Steam from hot bowls rises to the mouths of the powder spouts and cakes the salt. Each mouth needs a closure that the powder itself pushes open and that shuts again at rest.

It goes on the spout's round neck: 24.2 mm across at the end, 24.4 mm at 7.5 mm back, where a shoulder begins. The mouth inside is 21.2 mm wide. The axis is level. From the neck's end there are 9 mm to the middle plane of the machine, beyond which the opposite spout's closure moves. Powder comes at about 3 g a turn, at 80 rpm, and must fall straight down. Staff pull the closure off and put it back by hand every day, and wash it hot. It must be fit for food. 3,000 a year.

Silicone is soft enough for powder to push aside and stands hot washing, so holder and flap are one moulding. The sleeve's bore is 23.7 mm and stretches by 2 to 3% on the neck, which holds it without a clip. It is 7 mm deep and stops 0.5 mm short of the shoulder. A slightly wider entry helps it on.

The end is a 1 mm disc, cut free by a 0.8 mm slit except for a hinge 10 mm wide. The flap is 22.8 mm across and, as moulded, laps the mouth's edge by 0.8 mm. The neck's end also stands behind the slit, so steam finds no straight way in.

The lap has to last on the neck, where the sleeve grows and lifts the hinge and the flap with it. A tighter bore of 23.2 mm would grow by 0.5 mm in radius, and a 22.4 mm flap, with 0.6 mm of lap as moulded, would keep only 0.1 mm at the bottom, too little to count on against steam. With the 23.7 mm bore the hinge rises by only 0.25 mm, and the 22.8 mm flap keeps 0.55 mm of lap; a stretch of 2 to 3% still holds a cap of under 2 g.

The cap goes on with its hinge at the top, so the flap hangs shut and opens at the bottom, where the powder drops. It has 8 mm to swing before it reaches the middle plane.

The part in OpenSCAD (millimetres):

```openscad
// Spout cap. Stretched 2 to 3% over the spout's neck; the powder pushes its flap open, which keeps steam out at rest.
//
// Drawn with the neck's end at z = 0 and the neck toward +z; the hinge, at +y, is the top in use.

$fn = 96;

SPOUT_BORE = 21;
NECK_L = 7.5;

eps = 0.01;
r = SPOUT_BORE / 2;
hinge_w = 10;

module body() {
    rotate_extrude()
        polygon([
            [0, -1], [r + 2.8, -1], [r + 2.8, NECK_L - 0.5], [r + 1.65, NECK_L - 0.5],
            [r + 1.35, NECK_L - 1.5], [r + 1.35, 0], [0, 0]
        ]);
}

// the flap, which still laps the mouth when the stretch lifts it
module flap_slot() {
    difference() {
        // the slot runs under the wall, so its top rises only inside the bore
        rotate_extrude()
            polygon([
                [r + 0.9, -1 - eps], [r + 1.7, -1 - eps], [r + 1.7, 0],
                [r + 1.35, 0], [r + 0.9, eps]
            ]);
        translate([-hinge_w / 2, 0, -2])
            cube([hinge_w, 2 * SPOUT_BORE, 3]);
    }
}

difference() {
    body();
    flap_slot();
}
```
